Eight M16 bolts hold the cast tail weights of a forklift, and each needs something under its head. That makes 2,400 pieces a year.

The bolt passes through a slot 17.5 mm wide and 21.5 mm long in a 10 mm mild steel plate, then screws into grey iron tapped 30 mm deep. It is a stock M16 x 50 with a head 24 mm across flats, tightened to 70 kN. The iron needs at least 24 mm of engaged thread. The bolt may sit anywhere along the slot.

A welded deck lies 18 mm from the axis of the nearest bolts, and a socket spanner must still fit. Indoor use, with constant vibration from the road wheels. The plate must not yield under the preload, or the weights will work loose.

The slot is the problem. The bare head bears on a face about 22.5 mm across, so only about 87 mm² of plate is left under it, and 70 kN on that is 800 MPa, over three times the yield of mild steel. A ring 32 mm in diameter bears on 494 mm² and brings it down to 142 MPa. It also stays 2 mm clear of the deck.

The ring has to carry the force from the head out across the slot, so it is thick, 15 mm, and made of 42CrMo4 hardened to 38 HRC. The thickness suits the bolt too: 50 − 15 − 10 leaves 25 mm in the iron. Without the ring, 40 mm would run into a thread only 30 mm deep. The longer grip of 25 mm lets the bolt stretch more, so it loses less preload when the paint and surfaces settle.

The bore is 17 mm. The piece is turned from bar, hardened, tumbled and blackened.

The model, in OpenSCAD:

```openscad
// Weight washer.

$fn = 96;

weight_washer = [17, 32, 15];  // bore, outside diameter, length

eps = 0.01;

// A length of tube, a plain bush, washer or bearing ring.
module make_ring(bore, d, long) {
    difference() {
        cylinder(d = d, h = long);
        translate([0, 0, -eps])
            cylinder(d = bore, h = long + 2 * eps);
    }
}

make_ring(weight_washer[0], weight_washer[1], weight_washer[2]);
```
